Rain must be kept out of the top of an outdoor steel switch box by a hood that also carries the lid's hinges. Heights are from the hinge line, 82.5 mm out from the house wall: the side walls, 162 mm across outside, and the back panel, rear face 4.2 mm out, end 26.6 mm up, while the lid, 165.4 mm across, 90 mm out at its face and with a skirt 14 mm deep, ends 16 mm up in the middle and 23 mm up at its corners. The lid weighs about 0.4 kg and turns 100° on two M5 screws in clinch nuts 8.7 mm across and 2 mm thick, and the top needs a central 44 mm conduit opening 40 mm out, with four M4 threads on 58 x 50 mm for a hub or cap; output is 60,000 a year.

Laps do the sealing here, so there is no gasket to buy or age. The hood is stamped from 1.2 mm galvanised steel: domes, rim and collars are formed flat, then the cheeks are joggled and folded.

- **Cheeks:** they lie on the side walls for welding, then step out 2.4 mm along one straight line. That clears the lid's skirt by 0.7 mm a side, except at the skirt's rear edge where the cheeks begin, 25 mm below the hinge line: the step isn't complete there and leaves only 0.2 mm, so the lid could rub. Before the hood is tooled, the step must end 3 mm sooner, 9 mm wide instead of 12, which gives 0.7 mm there too.
- **Front lip:** it starts 10 mm above the hinge line and laps the lid by 6 mm in the middle and 13 mm at the corners. The lid at 100° passes its edge by about 0.6 mm, so it can't come much lower.
- **Rear lip:** it laps 9.6 mm behind the back panel.
- **Hinges:** domes 2.3 mm high swallow the 2 mm nuts, which would otherwise foul the skirt.
- **Conduit opening:** a raised rim 1.5 mm high turns water away from the hole. Drawn collars give the M4 screws 2.5 mm of thread.

CAD program (CadQuery, mm):

```python
"""Hood. x runs across from the middle, y up with the hinge line at 193, z out from the house wall."""

import cadquery as cq

T, BEND = 1.2, 1.2  # sheet and inside radius
CORNER, SEAM = T + BEND, 0.2
RELIEF = 2 * (CORNER + SEAM)
HALF, LENGTH, FOOT, FACE, LAP = 81, 222, 3, 90, 12
COLLAR_H = 1.3
HOOD_X, HOOD_Y, HOOD_Z, HOOD_LOW, LIP_Y = 84.6, 168, 92.5, 4.4, 203
JOGGLE = ((170, 66), (208, 5))  # one straight line
SPOTS_Z = (12, 44)
HINGE_Y = 193
HINGE_Z = 82.5
DOME_D = 10.5
DOME_H = 2.3
NUT_SHANK = 6.4
HUB_Z, HUB_D, HUB_RIM, HUB_RISE, HUB_SCREWS = 40, 44, 50, 1.5, (58, 50)  # bolt-on conduit hub


def bent(plane, points, t, radius):
    """Section of a strip bent along this middle line, with one inside radius."""
    line = [cq.Vector(*p) for p in points]
    way = (line[1] - line[0]).normalized()
    start = line[0] + cq.Vector(-way.y, way.x) * (t / 2)
    section = cq.Workplane(plane).moveTo(start.x, start.y)
    for path in (line, line[::-1]):  # along the right side, then back along the left
        ways = [(b - a).normalized() for a, b in zip(path, path[1:])]
        sides = [cq.Vector(w.y, -w.x) * (t / 2) for w in ways]
        p = path[0] + sides[0]
        section = section.lineTo(p.x, p.y)
        for i, corner in enumerate(path[1:-1]):
            a, b = ways[i], ways[i + 1]
            setback = (radius + t / 2) * a.cross(b).Length / (1 + a.dot(b))
            p = corner - a * setback + sides[i]
            q = corner + b * setback + sides[i + 1]
            section = section.lineTo(p.x, p.y).tangentArcPoint((q.x, q.y), relative=False)
        p = path[-1] + sides[-1]
        section = section.lineTo(p.x, p.y)
    return section.close()


def emboss(sheet, plane, d, h, t):
    """Raises a round boss from the face of a sheet that lies in this plane."""
    boss = cq.Workplane(obj=cq.Solid.makeCone(d / 2 + h, d / 2, h, plane.origin, plane.zDir))
    return sheet.union(boss).cut(boss.translate(plane.zDir * -t))


(y0, z0), (y1, z1) = JOGGLE
inner, outer = HALF + T / 2, HOOD_X - T / 2

# the cheek steps out over the skirt
slope = cq.Plane((0, y1, z1), (1, 0, 0), (0, y0 - y1, z0 - z1))
hood = (
    bent(slope, [(inner, -60), (inner, -6), (outer, 6), (outer, 80)], T, BEND)
    .extrude(120, both=True)
    .intersect(
        cq.Workplane("XY", origin=(0, HOOD_Y, HOOD_LOW)).box(
            HOOD_X, LENGTH - CORNER - HOOD_Y, HOOD_Z - HOOD_LOW, centered=False
        )
    )
)
dome = cq.Plane.named("YZ", (HOOD_X, HINGE_Y, HINGE_Z))
hood = emboss(hood, dome, DOME_D, DOME_H, T)
hood = hood.cut(cq.Workplane(dome).circle(NUT_SHANK / 2).extrude(2 * DOME_H, both=True))
spots = (  # spot welds
    cq.Workplane("YZ", origin=(HALF + T, 0, 0))
    .pushPoints([(HOOD_Y + 4.5, z) for z in SPOTS_Z])
    .circle(2)
    .extrude(-0.12)
)
hood = hood.cut(spots).mirror("YZ", union=True)

top = LENGTH - T / 2
back = bent(
    cq.Plane.named("XY", (0, 0, FOOT + RELIEF / 2)),
    [(-outer, top - 4), (-outer, top), (outer, top), (outer, top - 4)],
    T,
    BEND,
).extrude(HOOD_Z - RELIEF - FOOT)
hood = hood.union(back)

# lips over the cover and behind the back
for points in (
    [(top, FOOT + 6), (top, FOOT + T / 2), (LENGTH - LAP, FOOT + T / 2)],
    [(top, FACE - 4), (top, HOOD_Z - T / 2), (LIP_Y, HOOD_Z - T / 2)],
):
    lip = bent(cq.Plane.named("YZ"), points, T, BEND).extrude(HOOD_X - RELIEF / 2, both=True)
    hood = hood.union(lip)
hood = hood.union(
    cq.Workplane("XY", origin=(0, LIP_Y, HOOD_Z - T)).box(
        2 * (HOOD_X - T - SEAM), LENGTH - RELIEF / 2 - LIP_Y, T, centered=(True, False, False)
    )
)

hub = cq.Plane((0, LENGTH, HUB_Z), (1, 0, 0), (0, 1, 0))
hood = emboss(hood, hub, HUB_RIM, HUB_RISE, T)  # keeps water from the hub's hole
inside = cq.Plane((0, LENGTH - T, HUB_Z), (1, 0, 0), (0, 1, 0))
hood = (
    hood.cut(cq.Workplane(inside).circle(HUB_D / 2).extrude(5, both=True))
    # collars, tapped M4
    .union(cq.Workplane(inside).rarray(*HUB_SCREWS, 2, 2).circle(2 + T / 2).extrude(-COLLAR_H))
    .cut(cq.Workplane(inside).rarray(*HUB_SCREWS, 2, 2).circle(2).extrude(5, both=True))
)

result = hood
```
